A hand works this lever to pull an outdoor box door against its foam seal, which pushes back with about 60 N at this edge. The lever turns on a 4 mm pin between two link cheeks whose inner faces lie 14.75 mm below and 15.4 mm above its centre; the larger gap must leave 0.9 mm for a clip. It hooks over a bead on the door, 66 mm long and 3 mm thick, with a 5.7 mm wide channel behind it. When shut, the bead's centre is 37.5 mm from the pin, and the pull must survive moulding tolerances and slight settling. Fingers must find it with gloves on. It sees sun and rain, and 20,000 are made a year.

A rigid hook would be either loose or impossible to shut once tolerances add up. So the lever is its own spring: the hook's seat lies 36.5 mm from the pin, 1 mm short of the bead, and the 3 mm plate flexes at its knee. I estimate a pull of 95 N. At the weak end of tolerances it is 55 N, just under the foam's push, so this needs a test.

The plate is 90 mm wide for a gloved hand. The hook is 69 mm wide and covers the whole bead. The barrel is 28.5 mm long at the pin, after draft, which leaves about 0.5 mm on one side and 1.1 mm for the clip on the other.

It is injection moulded in UV-stabilised PC V0. It lies slanted in the mould, at 45°, so that the hook draws without a slide of its own. Slides from the ends form the 4.2 mm bore and hollow the barrel's thick web.

The part in OpenSCAD (millimetres):

```openscad
// Latch lever. Drawn with its tail along Z, about its pin.

$fn = 96;

WIDTH = 190;
WALL = 3;
DRAFT = 1;
PLAY = 0.25;
SIDES = [1, -1];
PIN_FREE = 4.2;
LUG_R = 5;
LUG_T = 5;
LUG_SPAN = 52;
CHEEK_T = 6;
LINK_W = LUG_SPAN - 2 * LUG_T - 2 * PLAY;
LEVER_W = 90;
HOOK_W = 69;
LEVER_RIB_Y = 41;
LEVER_R = 4;
BARREL_L = LINK_W - 2 * (CHEEK_T + PLAY);
CORING_D = 4;  // hollows the barrel's web
CORING_X = 4;
CORING_Z = 4.3;
LEVER_INSIDE = [[LUG_R, -10], [LUG_R, 15], [-12.8, 36.3], [-17.2, 32.3]];  // tail, knee, throat, tip
LEVER_OUTSIDE = [[LUG_R + 1, -10], [LUG_R + WALL, -8], [LUG_R + WALL, 16],
                 [-11.3, 39.2], [-14.4, 39.2], [-17.8, 36.2]];
LEVER_PULL = 45;  // the hook leaves its mould at this slant
KNEE_R = 8;
eps = 0.01;

function unit(v) = v / norm(v);

// Points of an arc of radius r that rounds corner b, on the way from a to c.
function rounded(a, b, c, r, steps = 16) =
    let (u = unit(a - b), v = unit(c - b),
         half = acos(u * v) / 2,
         inward = unit(u + v),
         centre = b + inward * r / sin(half),
         middle = atan2(-inward[1], -inward[0]),
         reach = sign(cross(u, v)) * (90 - half))
    [for (i = [0 : steps])
        let (t = middle + reach * (1 - 2 * i / steps))
        centre + r * [cos(t), sin(t)]];

// An XZ profile made wide along Y, its ends drafted both ways from Z = parting.
module lug(width, ys, parting, slant = 0) {
    tip = width / 2 / tan(DRAFT);
    for (y = ys)
        translate([0, y, 0])
            intersection() {
                rotate([90, 0, 0])
                    linear_extrude(2 * width, center = true)
                        children();
                rotate([0, slant, 0])
                    rotate([90, 0, 90])
                        linear_extrude(2 * WIDTH, center = true)
                            polygon([[-width / 2, parting], [0, parting - tip],
                                     [width / 2, parting], [0, parting + tip]]);
            }
}

module plate() {
    polygon(concat(
        [LEVER_OUTSIDE[0], LEVER_OUTSIDE[1]],
        rounded(LEVER_OUTSIDE[1], LEVER_OUTSIDE[2], LEVER_OUTSIDE[3], KNEE_R),
        [LEVER_OUTSIDE[3], LEVER_INSIDE[2]],
        rounded(LEVER_INSIDE[2], LEVER_INSIDE[1], LEVER_INSIDE[0], KNEE_R),
        [LEVER_INSIDE[0]]
    ));
}

module hook() {
    polygon([LEVER_OUTSIDE[3], LEVER_OUTSIDE[4], LEVER_OUTSIDE[5],
             LEVER_INSIDE[3], LEVER_INSIDE[2],
             [-11.4, 37]]);  // rooted inside the plate
}

module rib() {
    polygon([[LUG_R, 17], LEVER_INSIDE[2], [-9.3, 30.8], [-4, 15]]);
}

module barrel() {
    difference() {
        union() {
            circle(LEVER_R);
            polygon([[-2.85, 2.75], [2.4, -3.1], [6, -0.8], [6, 12.2]]);
        }
        // the coring stops at the plate
        intersection() {
            translate([CORING_X, CORING_Z])
                circle(d = CORING_D);
            translate([LUG_R + eps - 2 * CORING_D, CORING_Z - CORING_D])
                square(2 * CORING_D);
        }
    }
}

module lever() {
    difference() {
        union() {
            rotate([90, 0, 0])
                linear_extrude(LEVER_W, center = true)
                    plate();
            lug(HOOK_W, [0], 30, LEVER_PULL) hook();
            lug(2, [for (j = SIDES) j * LEVER_RIB_Y], 30, LEVER_PULL) rib();
            lug(BARREL_L, [0], 13, LEVER_PULL) barrel();
        }
        rotate([90, 0, 0])
            cylinder(d = PIN_FREE, h = LINK_W, center = true);
    }
}

lever();
```
